A robot's metal-cased battery pack slides in and out by hand, often daily, between two steel side frames whose inner faces are 222 mm apart. The pack is 204 mm wide, 58 mm high and 273 mm long and weighs 6.5 kg. It needs guiding below and above on both sides, preferably by one shape, which makes 400 a year. Each guide is held by two M4 × 12 screws through the 3 mm frame, 184 mm apart. The lower and upper screw rows lie 69 mm apart in height, with the pack between them. In length there are 272 mm between a stop plate and the rear panel. The pack may be let go when it is more than half out. No grease, please.

Daily sliding without grease points to acetal, which runs dry on the pack's metal case. The rail is sawn from bar, rebated to an L on the mill and tapped in a jig.

Its ledge is 18 mm wide and 10 mm thick, and the web beside the pack 8 mm. Between the frames that leaves the pack 1 mm of play a side and 9 mm of ledge under each edge. The screws sit in the middle of the ledge, so the 69 mm between rows leaves 59 mm for the 58 mm pack.

Turned over, the same rail works above. It is needed there: once the pack is past half out, its tail presses upward.

The threads are 10 mm deep for the 9 mm of screw that passes the frame. At 264 mm the rail guides nearly the pack's whole length.

The model, in build123d:

```python
"""Battery rail. The origin lies on the face against the side frame, level with the screws."""

from build123d import *

SIDES = (-1, 1)
UP = (0, 0, 1)
HANG = (Align.CENTER, Align.CENTER, Align.MAX)
PITCH = {3: 0.5, 4: 0.7, 5: 0.8, 6: 1, 10: 1.5}
RAIL_SECTION, RAIL_LEDGE, RAIL_WEB, RAIL_L, RAIL_SCREW, RAIL_THREAD = (18, 22), 10, 8, 264, 92, 10


def on(spot, out=UP):
    """The place of a piece whose z points out of a face."""
    return Plane(spot, z_dir=out).location


def outline(corners):
    """A polygon; a corner (x, y, r) is rounded."""
    points = [c[:2] for c in corners]
    clockwise = sum((b[0] - a[0]) * (b[1] + a[1]) for a, b in zip(points, points[1:] + points[:1])) > 0
    with BuildSketch() as shape:
        Polygon(*(points[::-1] if clockwise else points), align=None)
        for x, y, r in (c for c in corners if len(c) == 3):
            fillet(shape.vertices().sort_by_distance((x, y))[0], r)
    return shape.sketch


def drill(places, d, depth):
    with Locations(*places):
        Cylinder(d / 2, depth, align=HANG, mode=Mode.SUBTRACT)


def tap(places, d, depth):
    """Blind threads, with the core hole three pitches deeper."""
    drill(places, d, depth)
    drill(places, d - PITCH[d], depth + 3 * PITCH[d])


(width, height), low = RAIL_SECTION, -RAIL_LEDGE / 2
with BuildPart() as part:
    section = [(0, low), (0, low + height), (-RAIL_WEB, low + height), (-RAIL_WEB, -low), (-width, -low), (-width, low)]
    extrude(Plane.XZ * outline(section), amount=RAIL_L / 2, both=True)
    tap([on((0, s * RAIL_SCREW, 0), (1, 0, 0)) for s in SIDES], 4, RAIL_THREAD)

result = part.part
```
